Where a detachable wing meets the aircraft's body, one rib closes its inner end and passes its twist to the body through a pin. 240 a year, two per aircraft.

Coordinates: y aft from the body's firewall, z from the wing's chord plane, mm.
- Wing section at this end: four-digit aerofoil, leading edge at y = 325, chord 310, 46.5 thick, 2% camber. It shrinks slowly outboard. The skins are 1.2 thick and glued to the rib.
- Wing tube's sleeve: 32 outside, at (405, 3.5).
- Pin: 8 in diameter, at (510, 5.5), glued in the rib and standing 19 out into the body's fairing, with 123 N across it in a 3 g turn.
- Spar web: 4 thick, slightly skewed, about y = 428; it can have a tenon from z = -5 to 15.
- Electrical plug: 22 × 8, at (465, 5.5).

The pin decides the thickness. Its 123 N acts about 9.5 mm outside the rib and tries to tilt it in its hole. In 9 mm plywood the peak bearing pressure is about 18 MPa; in 3 mm it would be nearly 120 MPa and crush the wood. So this is 9 mm birch plywood, cut by laser with every hole in one setting.

The outline follows the inside of the skins with 0.1 mm for glue. It is taken at the rib's outboard face, where the wing is smaller, so a straight-cut edge fits the taper. It ends at nine tenths of the chord, ahead of the thin trailing edge.

The holes are 32.2 mm for the sleeve and 8.1 mm for the pin. The spar's slot is 6.7 mm wide, which admits the skewed web and leaves 4.8 mm of wood beside the sleeve. The plug has 0.1 mm all round.

The part in build123d (millimetres):

```python
"""Root rib, drawn flat: x here is the brief's y (aft from the firewall), y is its z (up from the chord plane), and z runs through the thickness."""

import functools
import math
from typing import NamedTuple
from build123d import *

X, Y, Z = Vector(1, 0, 0), Vector(0, 1, 0), Vector(0, 0, 1)
CUT = Mode.SUBTRACT
SIDES = (1, -1)  # left, right
FAR = 2000
BOND = 0.1  # glue line under the skins
THRUST_Z = 265
PLY, THIN_PLY, THICK_PLY = 6, 3, 9
PLAY = 0.2  # in a mortise
WING_Z = 275
SKIN = 1.2
ROOT_X, TIP_X = 145, 1420
ROOT_FOIL, TIP_FOIL = (325, 310, 46.5), (435, 180, 23.4)  # leading edge, chord, thickness
CAMBER = 0.02
JOINER_Y = 405
JOINER_Z = 3.5
SLEEVE_D, SLEEVE_L = 32, 400
PIN_Y = 510
PIN_Z = 5.5
PLUG_Y, PLUG_SIZE = 465, (22, 8)
SPAR_Y, SPAR_T, CAP = (428, 480), 4, (10, 2)  # at root and tip; web; carbon strip
CAP_BEAD = 0.5  # of elastic adhesive between cap and skin
RIBS = {"Root rib": (ROOT_X, THICK_PLY), "Sleeve rib": (300, THIN_PLY), "Stop rib": (ROOT_X + SLEEVE_L, PLY),
        "Aileron rib": (826, THIN_PLY), "Outer rib": (1130, THIN_PLY), "Tip rib": (1402, PLY)}  # inner face, thickness
SPAR_X, SPAR_TENON = (ROOT_X + THICK_PLY, RIBS["Tip rib"][0]), (-5, 15)
LEAD_Y = 520  # the servo lead's way through the ribs
AILERON_BAY_X, AILERON_GAP = 830, 3  # the bay's inner end; room at each end for the nylon to grow in the sun
AILERON_X, AILERON_Y, AILERON_Z = (AILERON_BAY_X + AILERON_GAP, TIP_X - AILERON_GAP), 568, 2.7
REAR_WEB_Y = 558
RIB_PASS = 10
TAIL_Z = 370
ELEVATOR_Y = 1390
LEVER = 26
RUDDER_Y = 1411
THROTTLE, THROTTLE_LEVER, THROTTLE_RANGE = Vector(0, -52, 70), 22, 75
LATCH_TRAVEL = 12
ARM_FACE = (2, 5)
BALL_L = 8
HORN = 30


class Servo(NamedTuple):
    """Where a servo lies, and the eye that its pushrod goes to."""
    shaft: Vector  # the top of the case, on the output axis
    axis: Vector
    body: Vector
    arm: Vector
    hole: float
    eye: Vector = None

    @property
    def place(self):
        return Plane(self.shaft, self.body, self.axis).location

    @property
    def pin(self):
        return self.shaft + self.arm * self.hole

    @property
    def balls(self):
        return [p + self.axis * (ARM_FACE[1] + BALL_L / 2) for p in (self.pin, self.eye)]

    @property
    def rod(self):
        return round((self.eye - self.pin).length - 17)


def leaning(way, by, arm):
    """The direction of an arm whose eye stands so far aft of its axis."""
    return Y * (by / arm) + way * math.sqrt(1 - (by / arm) ** 2)


IDLE = THROTTLE_LEVER * math.sin(math.radians(THROTTLE_RANGE / 2))
THROTTLE_AT = THROTTLE + Z * THRUST_Z
SERVOS = {
    "left aileron": Servo(Vector(904, 507, WING_Z + 4), X, -Y, -Z, 24, Vector(904, AILERON_Y, WING_Z + AILERON_Z - HORN)),
    "right aileron": Servo(Vector(-904, 507, WING_Z + 4), -X, -Y, -Z, 24, Vector(-904, AILERON_Y, WING_Z + AILERON_Z - HORN)),
    "elevator": Servo(Vector(11, 1345, 328), X, Y, Z, 16, Vector(11, ELEVATOR_Y, TAIL_Z - LEVER)),
    "rudder": Servo(Vector(-2, 1315, 215), -Z, -Y, -X, 24, Vector(-HORN, RUDDER_Y, 215)),
    "throttle": Servo(Vector(13, 50, 289), X, Y, leaning(Z, IDLE, 24), 24, THROTTLE_AT + X * 13 + leaning(-Z, IDLE, THROTTLE_LEVER) * THROTTLE_LEVER),
    "latch": Servo(Vector(-5, 580, 186), X, -Y, leaning(-Z, LATCH_TRAVEL / 2, 16), 16)}
LINKED = list(SERVOS.values())[:5]


def window(x, y, radius=0, mode=CUT):
    """A rectangle between limits, in a sketch."""
    with Locations((sum(x) / 2, sum(y) / 2)):
        size = abs(x[1] - x[0]), abs(y[1] - y[0])
        RectangleRounded(*size, radius, mode=mode) if radius else Rectangle(*size, mode=mode)


def holes(centres, d):
    with Locations(*centres):
        Circle(d / 2, mode=CUT)


def both(size):
    return -size / 2, size / 2


def wider(limits, by):
    return min(limits) - by, max(limits) + by


def blend(a, b, share):
    return [u + (v - u) * share for u, v in zip(a, b)]


def spline(points, closed=False):
    return Edge.make_spline([Vector(p) for p in points], periodic=closed, parameters=list(range(len(points) + closed)))


class Foil(NamedTuple):
    """A four-digit aerofoil whose trailing edge is two skins thick."""
    nose: float
    chord: float
    thick: float
    camber: float = 0
    skin: float = SKIN

    def side(self, up, inset=0, upto=1, count=20):
        """Points (y, z) from the nose aft, on the upper (1) or lower (-1) side, so far under the surface."""
        chord, thick = self.chord - 2 * self.skin, self.thick - 2 * self.skin

        def inner(s):
            f = s * s
            half = 5 * thick * (0.2969 * s - 0.126 * f - 0.3516 * f ** 2 + 0.2843 * f ** 3 - 0.1036 * f ** 4)
            arch = (0.8 * f - f * f) / 0.16 if f < 0.4 else (0.2 + 0.8 * f - f * f) / 0.36
            return Vector(self.nose + self.skin + f * chord, self.camber * chord * arch + up * half)

        points = []
        for k in range(count + 1):
            s = math.sqrt(upto) * k / count
            way = (inner(s + 1e-6) - inner(s)).normalized() if k else Vector(0, up)
            p = inner(s) + Vector(-way.Y, way.X) * up * (self.skin - inset)
            points.append((p.X, p.Y))
        return points

    def height(self, y, up=1, inset=0):
        points = self.side(up, inset, count=80)
        a, b = next((a, b) for a, b in zip(points, points[1:]) if b[0] >= y)
        return blend(a, b, (y - a[0]) / (b[0] - a[0]))[1]

    def wire(self, place, inset=0, upto=1):
        """The closed section; place turns (y, z) into a point."""
        points = [place(*p) for p in self.side(1, inset, upto)[::-1] + self.side(-1, inset, upto)[1:]]
        return Wire([spline(points), Edge.make_line(points[-1], points[0])])


def wing_foil(x):
    return Foil(*blend(ROOT_FOIL, TIP_FOIL, (x - ROOT_X) / (TIP_X - ROOT_X)), CAMBER)


def mortise(x, z):
    window(wider(x, PLAY / 2), wider(z, PLAY / 2))


def spar_y(x):
    return SPAR_Y[0] + (SPAR_Y[1] - SPAR_Y[0]) * (x - ROOT_X) / (TIP_X - ROOT_X)


def cap_z(x, up):
    """The face of the spar's web that a cap lies on."""
    ends = [up * (min(up * wing_foil(at).height(spar_y(at) + edge, up, SKIN + BOND + CAP_BEAD) for edge in both(CAP[0])) - CAP[1]) for at in SPAR_X]
    return ends[0] + (ends[1] - ends[0]) * (x - SPAR_X[0]) / (SPAR_X[1] - SPAR_X[0])


def rib_pass(x):
    return wing_foil(x).nose + 20, 1.5


def rib(name):
    x, thickness = RIBS[name]
    foil, spar = wing_foil(x + thickness), spar_y(x + thickness / 2)
    with BuildPart() as plate:
        with BuildSketch():
            add(Face(foil.wire(Vector, SKIN + BOND, 0.9)))
            if x > AILERON_X[0]:
                window((REAR_WEB_Y - PLY, FAR), both(FAR))
            if x < ROOT_X + SLEEVE_L:
                holes([(JOINER_Y, JOINER_Z)], SLEEVE_D + PLAY)
            if name == "Root rib":
                holes([(PIN_Y, PIN_Z)], 8.1)
                mortise((spar_y(x) - SPAR_T / 2, spar_y(x) + SPAR_T + 0.5), SPAR_TENON)  # wide enough for the laser
                mortise(wider((PLUG_Y, PLUG_Y), PLUG_SIZE[0] / 2), wider((PIN_Z, PIN_Z), PLUG_SIZE[1] / 2))
            elif name != "Tip rib":
                window(wider((spar, spar), SPAR_T / 2 + 0.2), (-50, JOINER_Z))
                for up in SIDES:
                    window(wider((spar, spar), CAP[0] / 2 + 0.3), (cap_z(x + thickness, up) - up * 0.05, up * 50))
                holes([(LEAD_Y, PIN_Z - 1)], 12)
                holes([rib_pass(x)], RIB_PASS)
        extrude(amount=thickness)
    return plate.part


@functools.cache
def make_root_rib():
    return rib("Root rib")


def on(point, way=Z, x_dir=None):
    """A piece at a point, with its z along way."""
    return Plane(origin=Vector(point), x_dir=x_dir, z_dir=way).location


way = [on(sum(servo.balls, Vector()) / 2 + (way := (servo.eye - servo.pin).normalized()) * servo.rod / 2, way) for servo in LINKED]

result = make_root_rib()
```
